A robot vacuum backs into this lining of its dock, 100,000 a year. The dock is an oval tower that leans out by 0.5° toward its top; 163.5 mm above the floor it is 264 mm wide and 214 deep, and its front bulges to 37 mm in front of this part's back wall. The dock's opening is 220 mm wide and 114 high, with 16 mm upper corners. From the floor, the centreline and the front of the back wall: the parked robot's round rear, radius 174, stops 6 mm in front. A rubber suction mouth plugs in at z 42 with a 59 × 19 neck. Two sprung contacts screw on behind at x ±41.9, z 100, seat 7.8 mm back, and reach through at z 71.5; they are 6 mm wide and mustn't be bent over by a foot. A beacon board screws on 1.5 mm in front at x ±27, z 97.2, with its lead passing to the rear. A window 144 mm wide, from z 84 to 110.4, is taped to the back wall over it. The dock's upright screw posts end at x ±70, z 14, 14 mm back, and x ±98, z 90, 9.5 mm back. Mains parts lie behind.

This wall separates mains parts from the room, so it is ABS V0, 2.5 mm thick. Nearly every feature points forward or back, so it is moulded in that direction, as a back wall with a roof that lines the top of the opening, with 0.2 mm to spare.

Each contact gets a boss behind and a slot 6.8 mm wide. On both sides of each slot stands a buffer, shaped to end 2 mm short of the parked robot's skin. A parked robot doesn't touch them, but one that drives in too far, a foot or a finger meets them before the contact is bent too far.

The mouth's opening is 58.6 × 18.6 mm, 0.4 less than the neck, so the rubber grips by itself. A slot 14 × 7 mm lets the beacon's lead through.

Four lugs, 2.5 mm thick, lie on the dock's posts, two at the foot and two near the top, so that a robot that bumps the panel can't rock it. Their screw holes run upright, across the mould's opening, and need slides.

The part in CadQuery (millimetres):

```python
"""Recess panel. The origin is on the floor under the parked robot's centre; y runs to the rear, and the front of the back wall is at y 180."""

import math
import cadquery as cq

WALL = 2.5
DRAFT = 0.5
FILLET, RIB_FILLET = WALL / 2, 0.6  # where walls meet, and at the root of a rib or boss
CLEAR = 3.2  # for ST2.9 screws
SMALL_PILOT = 1.75
SMALL_BOSS_D = 5
EAR = 2.5  # thickness of a screwed lug
SIDES = (1, -1)  # left, right
BODY_R = 174
CONTACT_Z = 71.5
CONTACT_BEARING = 166
CONTACT_SEAT_R = 173.1
PORT_X = 27
PORT_Z = (35, 49)
DOCK_Y = 250
DOCK_HALF = (132, 107)
DOCK_CORNER = (52, 21)
DOCK_CORNER_R = 78
DOCK_Z = 3
SEAM_Z = 163.5
NICHE_X, NICHE_TOP, NICHE_R, NICHE_Y = 110, 114, 16, 180
NICHE_BACK = NICHE_Y + WALL
BEACON_X = 72
BEACON_Z = (84, 110.4)
PANEL_SCREWS = [(-70, 194), (70, 194)]
DOCK_BOSS_Z = 14
PANEL_EARS, PANEL_EAR_Z = [(s * 98, 189.5) for s in SIDES], 90
BEACON_SCREW = 27
BEACON_BOARD_Y = 178.5
BEACON_LEAD_X = -56
PRONG_W = 6
PRONG_Y = 187.8
PRONG_Z = 100
BUFFER_X, BUFFER_R, BUFFER_Z = (3.9, 6.1), BODY_R + 2, (66.5, 77)
PRONG_X = CONTACT_SEAT_R * math.sin(math.radians(CONTACT_BEARING))

DOCK_FRONT = DOCK_Y - DOCK_HALF[1]
BEACON_MID = sum(BEACON_Z) / 2
BEACON_SCREWS = [(s * BEACON_SCREW, BEACON_MID) for s in SIDES]
PRONG_SCREWS = [(s * PRONG_X, PRONG_Z) for s in SIDES]
PANEL_LUGS = [(PANEL_SCREWS, DOCK_BOSS_Z), (PANEL_EARS, PANEL_EAR_Z)]


def upright(y):
    """An upright workplane at y, showing (x, z); a positive extrusion runs to the front."""
    return cq.Workplane("XZ", origin=(0, y, 0))


def upstand(x0, x1, z0, z1, start, floor, end, root=FILLET):
    """A wall or boss that starts within a floor, and leaves it at that level with a fillet."""
    x, z, w, h = (x0 + x1) / 2, (z0 + z1) / 2, abs(x1 - x0), abs(z1 - z0)
    foot = upright(start).center(x, z).rect(w + 3.2 * root, h + 3.2 * root).extrude(start - floor)
    wall = upright(start).center(x, z).rect(w, h).extrude(start - end, taper=DRAFT)
    junction = cq.selectors.BoxSelector(
        (x - w / 2 - root, floor - 0.01, z - h / 2 - root),
        (x + w / 2 + root, floor + 0.01, z + h / 2 + root),
    )
    return foot.union(wall).edges(junction).fillet(root)


def dock_outline(z, grow=0):
    """An oval of eight arcs."""
    (a, b), (cx, cy), rc = DOCK_HALF, DOCK_CORNER, DOCK_CORNER_R
    front = (cx ** 2 + (b - cy) ** 2 - rc ** 2) / (2 * (b - cy - rc))
    side = (cy ** 2 + (a - cx) ** 2 - rc ** 2) / (2 * (a - cx - rc))
    corner = cq.Vector(cx, cy)
    p = corner + (corner - cq.Vector(0, b - front)).normalized() * (rc + grow)
    q = corner + (corner - cq.Vector(a - side, 0)).normalized() * (rc + grow)
    m = corner + ((p + q) * 0.5 - corner).normalized() * (rc + grow)
    a, b = a + grow, b + grow
    return (
        cq.Workplane("XY", origin=(0, DOCK_Y, z))
        .moveTo(-p.x, -p.y)
        .threePointArc((0, -b), (p.x, -p.y))
        .threePointArc((m.x, -m.y), (q.x, -q.y))
        .threePointArc((a, 0), (q.x, q.y))
        .threePointArc((m.x, m.y), (p.x, p.y))
        .threePointArc((0, b), (-p.x, p.y))
        .threePointArc((-m.x, m.y), (-q.x, q.y))
        .threePointArc((-a, 0), (-q.x, -q.y))
        .threePointArc((-m.x, -m.y), (-p.x, -p.y))
        .close()
        .val()
    )


def dock_lean(z):
    """The tower widens upward by its draft."""
    return (z - SEAM_Z) * math.tan(math.radians(DRAFT))


def tower(inset, low, high):
    sections = [dock_outline(z, dock_lean(z) - inset) for z in (low, high)]
    return cq.Workplane(obj=cq.Solid.makeLoft(sections, True))


def niche(x, top, r, back):
    """Full size in front of the dock, drafted toward the back."""
    start = DOCK_FRONT - 3
    return (
        upright(start)
        .moveTo(-x, -5)
        .lineTo(x, -5)
        .lineTo(x, top - r)
        .tangentArcPoint((x - r, top), relative=False)
        .lineTo(r - x, top)
        .tangentArcPoint((-x, top - r), relative=False)
        .close()
        .extrude(start - back, taper=DRAFT)
    )


panel = niche(NICHE_X - 0.2, NICHE_TOP - 0.2, NICHE_R - 0.2, NICHE_BACK).intersect(tower(1, DOCK_Z, SEAM_Z))

x, top = NICHE_X - 0.2 - WALL, NICHE_TOP - 0.2 - WALL
panel = panel.cut(niche(x + 4, top, NICHE_R + 2, NICHE_Y).faces(">Y").edges().fillet(FILLET))
panel = panel.cut(  # tighter over the beacon's window
    upright(DOCK_FRONT - 3)
    .center(0, (BEACON_Z[0] + top) / 2)
    .rect(2 * (BEACON_X + 1), top - BEACON_Z[0])
    .extrude(DOCK_FRONT - 3 - NICHE_Y, taper=DRAFT)
    .faces(">Y")
    .edges()
    .fillet(RIB_FILLET)
)

for places, z in PANEL_LUGS:  # screwed down at the foot and near the top
    for x, y in places:
        panel = panel.union(upstand(x - 6, x + 6, z - 0.1, z + EAR + 0.1, NICHE_BACK - 0.5, NICHE_BACK, y + 5))
    panel = panel.cut(cq.Workplane("XY", origin=(0, 0, z - 1)).pushPoints(places).circle(CLEAR / 2).extrude(5))

port = (
    upright(NICHE_Y)
    .center(0, sum(PORT_Z) / 2)
    .rect(2 * (PORT_X + 2.3), PORT_Z[1] - PORT_Z[0] + 2 * 2.3)
    .extrude(-WALL)
    .edges("|Y")
    .fillet(2 + 2.3)
)
lead = upright(NICHE_Y).center(BEACON_LEAD_X, BEACON_MID).slot2D(14, 7).extrude(-WALL)
panel = panel.cut(port).cut(lead)

panel = panel.union(
    upright(NICHE_BACK).pushPoints(PRONG_SCREWS).circle(SMALL_BOSS_D / 2).extrude(NICHE_BACK - PRONG_Y, taper=DRAFT)
)
panel = panel.cut(
    upright(PRONG_Y).pushPoints(PRONG_SCREWS).circle((SMALL_PILOT + 0.1) / 2).extrude(6.6, taper=0.6)
)
panel = panel.union(
    upright(NICHE_Y).pushPoints(BEACON_SCREWS).circle(SMALL_BOSS_D / 2).extrude(NICHE_Y - BEACON_BOARD_Y)
)
panel = panel.cut(
    upright(BEACON_BOARD_Y).pushPoints(BEACON_SCREWS).circle(SMALL_PILOT / 2).extrude(BEACON_BOARD_Y - NICHE_BACK)
)

for side in SIDES:  # a buffer on each side of a contact stops robot, foot or finger before it is overbent
    for x0, x1 in ((PRONG_X - BUFFER_X[1], PRONG_X - BUFFER_X[0]), (PRONG_X + BUFFER_X[0], PRONG_X + BUFFER_X[1])):
        end = math.sqrt(BUFFER_R ** 2 - x0 ** 2)
        panel = panel.union(upstand(side * x0, side * x1, *BUFFER_Z, NICHE_Y + 0.5, NICHE_Y, end, RIB_FILLET))
    panel = panel.cut(
        upright(NICHE_Y).center(side * PRONG_X, CONTACT_Z).rect(PRONG_W + 0.8, 10).extrude(-WALL)
    )

result = panel
```
